Please design the shelf on which the lower run of an energy chain lies, inside the side cabinet of a milking robot. It stands on a fixed beam. Datum: the beam's top is z 0, the wall sheet's inner face is y 0, and x 0 is the carriage's middle position.

The beam reaches from y 0 to 40. The chain is 74 mm wide, centred on y 48, with its underside at z 90. Its fixed end has two M5 screws at x 130, y 32 and 64. The run rolls out as far as x -596. Nine leads come to the fixed end from x 760 and must be tied down. Chain and leads weigh under 3 kg.

The carriage's wheels pass below, up to z 67, between y 48 and 76. Its mast passes in front, from y 94. 300 a year.

The wheels pass under the chain, so support can only come from behind them, next to the wall. That gives a Z-like section: a foot 90 mm high on the beam, a floor 80 mm wide, and a lip 20 mm high in front.

It is one laser blank of 1.5 mm 304 with two folds, welded to the beam. 30 N at 40 mm from the foot is only 1.2 N m along 1,380 mm of sheet, so thicker metal would gain nothing. The floor clears the wheels by 21 mm, and the lip clears the mast by 4.5 mm. Behind, the wall keeps the chain in, 8 mm from the floor's edge.

The trough starts at x -620, 24 mm beyond the last point where the chain lies down. Two 7 mm holes take M5 rivet nuts for the chain's end. Four rows of three 6 mm holes toward x 760 take cable ties.

The model, in build123d:

```python
"""Chain trough. Stands on the upper rail beam, and carries the travel chain's lower run and the leads that feed it; the origin lies on its floor, at the brief's x 0, y 48, z 90."""

import math
from build123d import *

XP = (1, 0, 0)
UP = (0, 0, 1)
DOWN = (0, 0, -1)
LOW = (Align.CENTER, Align.CENTER, Align.MIN)
LIGHT_SKIN = 1.5
BEND_R = {1.5: 2, 2: 2, 3: 4, 4: 5, 5: 6.5, 8: 12}  # inside radius on the brake, by thickness
NUT_HOLE = {5: 7, 6: 9, 8: 11}
RAIL_BEAM = (40, 80, 4)
RAIL_Z = (1180, 1510)
CHAIN_SCREWS = [(25, z) for z in (-16, 16)]
CHAIN_AHEAD = 155  # with the carriage in its middle position, the chain's fixed end lies so far ahead of its moving end
TRAVEL_CHAIN_X = -50
CHAIN_TROUGH_X, CHAIN_TROUGH_Z, CHAIN_TROUGH_HALF, CHAIN_TROUGH_LIP = (-620, 760), 1640, 40, 20
TIE_HOLE = 6
TIE_HOLE_Y = (-28, 0, 28)
TROUGH_TIE_X = (250, 410, 570, 730)


def facing(point, z=UP, x=None):
    return Location(Plane(origin=point, x_dir=x, z_dir=z))


def boss(points, way, d, length, mode=Mode.ADD):
    with Locations(*[facing(p, way) for p in points]):
        Cylinder(d / 2, length, align=LOW, mode=mode)


def bore(points, way, d, depth):
    boss(points, way, d, depth, Mode.SUBTRACT)


def rounded(points, radii):
    """Lines and arcs along a polyline whose inner corners have these radii."""
    points = [Vector(*p) for p in points]
    edges, last = [], points[0]
    for before, corner, after, r in zip(points, points[1:], points[2:], radii):
        u, v = (before - corner).normalized(), (after - corner).normalized()
        half = math.radians(u.get_angle(v)) / 2
        start, end = corner + u * (r / math.tan(half)), corner + v * (r / math.tan(half))
        edges += [Edge.make_line(last, start), Edge.make_three_point_arc(start, corner + (u + v).normalized() * (r / math.sin(half) - r), end)]
        last = end
    return edges + [Edge.make_line(last, points[-1])]


def folded(points, t):
    """The section of a folded sheet: points follow one face, and the metal lies to their left."""
    points = [Vector(*p) for p in points]
    ways = [(b - a).normalized() for a, b in zip(points, points[1:])]
    lefts = [Vector(-w.Y, w.X) for w in ways]
    other = [p + (a + b) * (t / (1 + a.dot(b))) for p, a, b in zip(points, lefts[:1] + lefts, lefts + lefts[-1:])]
    outside = [a.cross(b).Z > 0 for a, b in zip(ways, ways[1:])]
    near = rounded(points, [BEND_R[t] + t * out for out in outside])
    far = rounded(other, [BEND_R[t] + t * (not out) for out in outside])
    return Face(Wire(near + far + [Edge.make_line(points[k], other[k]) for k in (0, -1)]))


(first, last), half, foot = CHAIN_TROUGH_X, CHAIN_TROUGH_HALF, RAIL_Z[1] + RAIL_BEAM[1] / 2 - CHAIN_TROUGH_Z
with BuildPart() as part:
    extrude(Plane.YZ.offset(first) * folded([(half, CHAIN_TROUGH_LIP), (half, 0), (-half, 0), (-half, foot)], LIGHT_SKIN), amount=last - first, dir=XP)
    bore([(TRAVEL_CHAIN_X + CHAIN_AHEAD + x, y, 0) for x, y in CHAIN_SCREWS], DOWN, NUT_HOLE[5], LIGHT_SKIN)
    bore([(x, y, 0) for x in TROUGH_TIE_X for y in TIE_HOLE_Y], DOWN, TIE_HOLE, LIGHT_SKIN)

result = part.part
```
